- Forms one end of the axle in a small hinge between two nylon links of a force feedback glove. A steel pin forms the other end.
- Datum: outer face of the first link, z = 0. That link is 5 mm thick and must hold the cap against turning.
- Room for a head: a recess 9.7 mm across and 0.8 deep.
- The second link turns on the cap by an acetal disc, bore 5.5 mm, at z 5.4 to 6.4. It needs 0.1 mm of end play there.
- A potentiometer begins at z 6.7.
- The pin is 3.95 mm with a flat 1.55 from centre, and tapped M2. It comes from the far side, ends at z 1.6 and must turn with the cap, as it drives the potentiometer.
- Nylon creeps: the screw's clamping force must not pass through it.
- Radial load up to 30 N; dry, some sweat. Yearly need: 2,000.

I turn the cap from 6061-T6 and anodise it. It is metal because the pin has to be screwed down hard on something that does not creep.

The stem is 6.5 mm across with a flat at 2.75 mm. Pressed into a hole made 0.04 mm smaller with a matching flat, it cannot turn in the link. A flange of 9.2 x 0.8 mm fills the recess and sets the depth.

The stem ends in a shoulder at z 5.3, which gives the 0.1 mm of end play. From there a 5.47 mm journal runs through the disc and stops at z 6.4, clear of the potentiometer.

Inside is a broached D bore, 3.97 mm with the flat at 1.56, so pin and cap turn together. It ends on a floor 1.6 mm thick with a 2.2 mm hole. A groove at the bore's foot, 4.2 mm across and 0.6 mm wide, is turned ahead of the broaching. Without it the broach would have no run-out or room for chips above that floor, so it could not cut the D cleanly down to it and the pin would stand high. The groove leaves the stem a wall of 0.65 mm at its flat. The M2 screw pulls the pin onto that floor, metal on metal. The journal keeps a 0.75 mm wall, and 30 N presses the disc with only 6.5 MPa, on the 0.85 mm that the journal's end chamfer leaves.

The model, in OpenSCAD:

```openscad
/* Hub cap. A flange, a keyed stem and a journal. The pin's end is screwed down on the floor of its bore, so that no nylon is clamped.

The first link's outer face is z = -4 here: add 4 to get the brief's heights. */

$fn = 96;
eps = 0.01;

LINK_HALF = 4;
OUTER_Z = [1.4, 7.8];  // the two faces of the second link; the disc lies flush with the first
PIN_END_Z = -2.4;
END_PLAY = 0.1;
CAP_D = 9.2;
CAP_THICK = 0.8;
CAP_HOLE = 2.2;
// the cap's stem is keyed in the link, and the pin in the stem
STEM_D = 6.5;
STEM_FLAT = 2.75;
CAP_JOURNAL_D = 5.47;
CAP_KEY = [3.97, 1.56];
KEY_GROOVE = [4.2, 0.6];  // diameter and width of the groove at the D bore's foot, where the broach runs out
DISC_THICK = 1;
DISC_Z = OUTER_Z[0] + DISC_THICK;
CAP_SEAT_Z = CAP_THICK - LINK_HALF;
SHOULDER_Z = OUTER_Z[0] - END_PLAY;

stem = STEM_D / 2;
journal = CAP_JOURNAL_D / 2;
edge = 0.15;
groove_top = PIN_END_Z + KEY_GROOVE[1];

// A circle with a flat on +X, that far from its centre.
module flatted(diameter, flat) {
    difference() {
        circle(d = diameter);
        translate([flat, -diameter]) square(2 * diameter);
    }
}

module flange() {
    translate([0, 0, -LINK_HALF]) cylinder(d = CAP_D, h = CAP_THICK);
}

module stem_and_journal() {
    difference() {
        rotate_extrude()
            polygon([
                [0, CAP_SEAT_Z - eps],
                [stem, CAP_SEAT_Z - eps],
                [stem, SHOULDER_Z - edge],
                [stem - edge, SHOULDER_Z],
                [journal, SHOULDER_Z],
                [journal, DISC_Z - edge],
                [journal - edge, DISC_Z],
                [0, DISC_Z]
            ]);
        translate([STEM_FLAT, -CAP_D, CAP_SEAT_Z - 2 * eps])
            cube([CAP_D, 2 * CAP_D, SHOULDER_Z - CAP_SEAT_Z + 3 * eps]);
    }
}

module bore() {
    translate([0, 0, -LINK_HALF - eps])
        cylinder(d = CAP_HOLE, h = PIN_END_Z + LINK_HALF + 2 * eps);
    translate([0, 0, PIN_END_Z])
        cylinder(d = KEY_GROOVE[0], h = KEY_GROOVE[1]);
    translate([0, 0, groove_top - eps])
        linear_extrude(DISC_Z - groove_top + 2 * eps)
            flatted(CAP_KEY[0], CAP_KEY[1]);
}

difference() {
    union() {
        flange();
        stem_and_journal();
    }
    bore();
}
```
